Loose nozzles stand in the mouth of a vacuum pump. One part must centre them and hold them down, and a chemist must be able to take it out with bare fingers. Depths are from the mouth's seal face.
- Mouth: 52.2 mm bore down to 6.5 mm, then 54.6 mm bore down to 11.5 mm, with a square step between.
- Top nozzle: a 6 mm stem on the axis, its tip at 4.5 mm, rising from a flat roof 19 mm across at 10 mm.
- Hold the roof down with about 4 N.
- Leave the mouth as open to gas as possible.
- Silicone oil vapour, solvent washing, no coating that could flake.
- Frequent removal without taking a set.

The step in the mouth invites a sprung ring, and wire blocks little gas. I use 1.6 mm 301 spring wire, uncoated.

The ring covers 310° and sits 54.6 mm across under the step. To come out it must shrink by 2.4 mm, which brings its ends 7.5 mm closer and leaves barely 1 mm between the two where they turn inward. Evenly bent, the wire then sees about 270 MPa more than in its seat; a finger's pull concentrates that, but spring wire bears several times as much. One end turns inward as a tang, 5 mm long, to pull on.

The other end becomes an arm to the middle. It dips 1.9 mm and closes in an eye of 6.2 mm round the stem, lying on the roof. Bends have at least a 3.1 mm inside radius.

These are the fitted sizes. How far to open the free ring and set the arm down for 4 N is settled on the first pieces.

The model, in build123d:

```python
"""Clip. The origin is on the mouth's axis, level with the middle of the ring's wire, 7.3 mm below the seal face; z points out of the mouth."""

from build123d import *

INLET_Z = 201
INLET_STEP = 6.5
CLIP_SEAT_D = 54.6
WELL_Z = 55.5
WELL_RISE = 13
LEDGE_H = 26
FLOOR_Z = WELL_Z - WELL_RISE
LEDGE_Z = FLOOR_Z + LEDGE_H
JET_PLAY = 0.2
FLARE_H = 4.5
THROAT_H = 1
PLENUM_H = 4
LEAD_IN_H = 5
SPIGOT_H = 3
SKIRT_H = FLARE_H + THROAT_H + PLENUM_H + LEAD_IN_H + SPIGOT_H
LOWER_L = 89.5
MIDDLE_L = 49
ROOF_H = SKIRT_H + 1.5
STEM_D = 6
MIDDLE_Z = LEDGE_Z + LOWER_L - SKIRT_H
UPPER_JET_Z = MIDDLE_Z + MIDDLE_L - SKIRT_H
CLIP_WIRE, CLIP_GAP, CLIP_TANG, CLIP_CRANK = 1.6, 50, 5, (18, 6)
CLIP_BEND = (STEM_D + JET_PLAY + CLIP_WIRE) / 2
CLIP_Z = INLET_Z - INLET_STEP - CLIP_WIRE / 2
CLIP_DIP = CLIP_Z - CLIP_WIRE / 2 - UPPER_JET_Z - ROOF_H


def clip_path():
    """A ring that springs out under the inlet's step, with a tang to pull it in by.
    Its arm ends in an eye round the upper nozzle's stem, which centres the stack and presses it down."""
    ring = (CLIP_SEAT_D - CLIP_WIRE) / 2
    with BuildLine() as path:
        hoop = CenterArc((0, 0), ring, CLIP_GAP, 360 - CLIP_GAP)
        hook = JernArc(hoop @ 0, -(hoop % 0), CLIP_BEND, -90)
        Line(hook @ 1, hook @ 1 + hook % 1 * CLIP_TANG)
        root = JernArc(hoop @ 1, hoop % 1, CLIP_BEND, 90)
        arm = FilletPolyline(root @ 1, (CLIP_CRANK[0], CLIP_BEND, 0), (CLIP_CRANK[1], CLIP_BEND, -CLIP_DIP), (0, CLIP_BEND, -CLIP_DIP),
                             radius=CLIP_BEND)
        ThreePointArc(arm @ 1, (-CLIP_BEND, 0, -CLIP_DIP), (CLIP_BEND, 0, -CLIP_DIP))
    return path.wire()


path = clip_path()
d = CLIP_WIRE

with BuildPart() as part:
    with BuildSketch(Plane(path @ 0, z_dir=path % 0)):
        Circle(d / 2)
    sweep(path=path)

result = part.part
```
